One shaft carries the worm, its thrust faces and the handwheel of a rotary table. Measure from the middle of the worm.

The wheel is bronze: 90 right-hand teeth, normal module 1.25, pressure angle 14.5 degrees, 112.9 pitch diameter, 63.75 between centres, 530 N at the teeth. The wheel must not be able to drive the shaft. The bearing is a sleeve with a 16 H7 bore, from 30 to 113.5; the shaft enters it from the worm's end and takes thrust on both of its faces. Beyond the sleeve there is room for 21 across, as far as -19. Two KM2 locknuts (M15 x 1, 5 thick each) set the end play. The handwheel has a 12 bore, 22 long, from 125.5, with a 4 x 4 x 10 key and an M6 end screw.

We can't grind worm flanks. 1,000 a year.

The wheel must not drive back, so the worm has one start on a 15 mm pitch diameter: a lead angle of 4.8 degrees, below the friction angle at 0.1. It is 30 mm long and 17.5 mm across.

Since the flanks can't be ground, the shaft is nitrided, which distorts it little. It is turned from 31CrMoV9, the worm is cut, and a 0.2 mm case brings it to 60 HRC. Only the bearing journal is then ground, to 15.96 mm.

The worm overhangs its bearing, so that everything goes in from one side. A 20 mm collar at 25 to 30 takes thrust one way and the locknuts take it the other. The 11.5 mm neck lets the thread tool run out. Under the tooth load it is the weakest place: about 8 N m of bending gives 55 MPa, which is low.

The handwheel's seat ends 1 mm inside the hub, so the end screw clamps the wheel and not the shaft. The M15 thread stays soft.

The part in CadQuery (millimetres):

```python
"""Worm shaft."""

from math import asin, cos, degrees, pi, radians, tan
import cadquery as cq

PLAY = 0.04
RELIEF_W = 2
RELIEF_DEPTH = 0.4
BREAK = 0.5
MODULE = 1.25
PRESSURE = 14.5
BACKLASH = 0.1
WORM_PITCH_D = 15
HELIX = degrees(asin(MODULE / WORM_PITCH_D))
LEAD = pi * MODULE / cos(radians(HELIX))
WORM_D, WORM_ROOT_D = WORM_PITCH_D + 2 * MODULE, WORM_PITCH_D - 2.5 * MODULE
WORM_GAP = LEAD / 2 + BACKLASH - 2.5 * MODULE * tan(radians(PRESSURE))  # at the root
WORM_HALF, NECK_D, COLLAR_X, COLLAR_D, SLEEVE_X = 15, 11.5, 25, 20, 30
SHAFT_D, THREAD_X, THREAD_D, HUB_X, HUB_BORE, SHAFT_END = 16, 109.5, 15, 125.5, 12, 146.5
KEY_W = 4
KEY_L = 10
KEY_X = 131.5
KEY_SEAT = 2.5
TAP_DRILL = {2: 1.6, 3: 2.5, 4: 3.3, 5: 4.2, 6: 5, 8: 6.8, 10: 8.5}


def turned(points):
    """Revolves an outline of (radius, z) about Z."""
    return cq.Workplane("XZ").polyline(points).close().revolve(360, (0, 0, 0), (0, 1, 0))


def tapped(z, d, depth):
    """Blind threads; the tap drill goes half a diameter deeper."""
    drill, bottom = TAP_DRILL[d] / 2, z - depth - d / 2
    return turned([(0, z + 1), (d / 2, z + 1), (d / 2, z - depth), (drill, z - depth),
                   (drill, bottom), (0, bottom - drill / tan(radians(59)))])


def relief(radius, z):
    """An undercut at a shoulder, from z upward."""
    root = radius - RELIEF_DEPTH
    return turned([(root, z), (radius + 1, z), (radius + 1, z + RELIEF_W), (root, z + RELIEF_W)])


journal, seat = (SHAFT_D - PLAY) / 2, (HUB_BORE - PLAY / 2) / 2
root, flare = WORM_ROOT_D / 2, WORM_GAP / 2 + 3 * tan(radians(PRESSURE))
helix = cq.Wire.makeHelix(LEAD, LEAD, root).rotate(cq.Vector(0, 0, 0), cq.Vector(0, 0, 1), 90)
one_turn = (
    cq.Workplane("YZ")
    .polyline([(root, -WORM_GAP / 2), (root + 3, -flare), (root + 3, flare), (root, WORM_GAP / 2)])
    .close()
    .sweep(helix, isFrenet=True)
)

shaft = cq.Workplane("XY").circle(WORM_D / 2).extrude(WORM_HALF, both=True)
for k in range(-5, 5):
    shaft = shaft.cut(one_turn.translate((0, 0, k * LEAD)))
shaft = shaft.union(turned([
    (0, WORM_HALF), (NECK_D / 2, WORM_HALF), (NECK_D / 2, COLLAR_X), (COLLAR_D / 2, COLLAR_X), (COLLAR_D / 2, SLEEVE_X), (journal, SLEEVE_X),
    (journal, THREAD_X - BREAK), (THREAD_D / 2, THREAD_X), (THREAD_D / 2 - 0.8, THREAD_X), (THREAD_D / 2 - 0.8, THREAD_X + 3), (THREAD_D / 2, THREAD_X + 3),
    (THREAD_D / 2, HUB_X - 0.6), (THREAD_D / 2 - 0.6, HUB_X), (seat, HUB_X), (seat, SHAFT_END - 0.5), (seat - 0.5, SHAFT_END), (0, SHAFT_END),
]))
shaft = shaft.cut(relief(journal, SLEEVE_X)).cut(relief(seat, HUB_X))
key = (
    cq.Workplane("YZ")
    .workplane(offset=HUB_BORE / 2 - KEY_SEAT)
    .center(0, KEY_X)
    .slot2D(KEY_L, KEY_W, 90)
    .extrude(KEY_W)
)
shaft = shaft.cut(key).cut(tapped(SHAFT_END, 6, 9))

result = shaft
```
